A brake pin slides through an aluminium plate in a robot joint. This part guides it and keeps the plate from being beaten out.

Heights count from the plate's outer face.
- The plate is 5 mm thick here and has room for a hole of 11 mm at most.
- The steel pin is 5 mm thick and slides 2.5 mm. Its tip stands at −2.5 when lifted and at −5 when dropped.
- The pin's collar comes down to +1.0 and must not touch this part.
- A brake wheel strikes the collar sideways, about 2.3 mm above the plate. It slips at up to 2.8 N m. The round end of its arm meets the round collar 25 mm from the wheel's axis and pushes aslant, with a lever of only 16.6 mm: some 170 N, and more at the first blow.
- The pin has to drop within milliseconds, dry, and may never bind.
- The part must not work its way inward through the plate.
- Quantity: 6,000 a year.

The pin alone would press on a strip of aluminium 5 mm wide. A steel bush 10 mm across spreads the same blow over twice the width, and halves the pressure. Its 10.04 mm body is pressed into a 10 mm hole, within the 11 mm allowed, and fills the plate's whole 5 mm.

A rim 11.4 mm across and 0.5 high stops it on the outer face, the side from which it is pressed in. The rim also carries the guide nearer to the blow: the pin has 3 mm of guide when lifted and 5.5 when dropped. The collar still clears it by 0.5 mm.

The bore is 5.1 mm, and pressing the bush in closes it by about 0.01. With the 0.045 mm a side that is left, the dry pin falls freely.

It is turned complete from heat-treated 42CrMo4 bar. That is hard enough for the blows, and no later hardening can distort the bore. A 0.3 mm chamfer leads it into the plate.

The model, in CadQuery:

```python
"""Large pin bush. The plate's outer face, from which the brief counts heights, lies at z = 33.8; z points out of the plate, toward the collar."""

import cadquery as cq

PRESS = 0.01
DISC_T, WEB_T, REAR_T, REAR_SPIGOT = 3, 8, 3, 2
BUSH_RIM = 0.5

mouth, ring_t, roller = -64, 7, (60, 90, 13)
spline_w, cup_length = 10, 21.8
stack, winding = 20, 4
pin_d = 5

# The levels that follow from the sizes, from the output face up
roller_z = mouth + ring_t
disc_z = roller_z + roller[2]
cup_z = disc_z + DISC_T
spline_z = cup_z + cup_length
web_z = spline_z + spline_w
motor_z = web_z + WEB_T
stack_z = motor_z + 1 + winding
spigot_z = stack_z + stack + winding + 1
plate_z = spigot_z + REAR_SPIGOT
deck = plate_z + REAR_T


def pin_bush_section():
    """Guides the brake pin, and spreads the brake wheel's blow over the plate."""
    bore, seat, top = pin_d / 2 + 0.05, pin_d + 2 * PRESS, deck + BUSH_RIM
    return (
        cq.Workplane("XZ")
        .polyline([
            (bore, spigot_z),
            (seat - 0.3, spigot_z),
            (seat, spigot_z + 0.3),
            (seat, deck),
            (pin_d + 0.7, deck),
            (pin_d + 0.7, top),
            (bore, top),
        ])
        .close()
    )


section = pin_bush_section()

result = section.revolve(360, (0, 0, 0), (0, 1, 0))
```
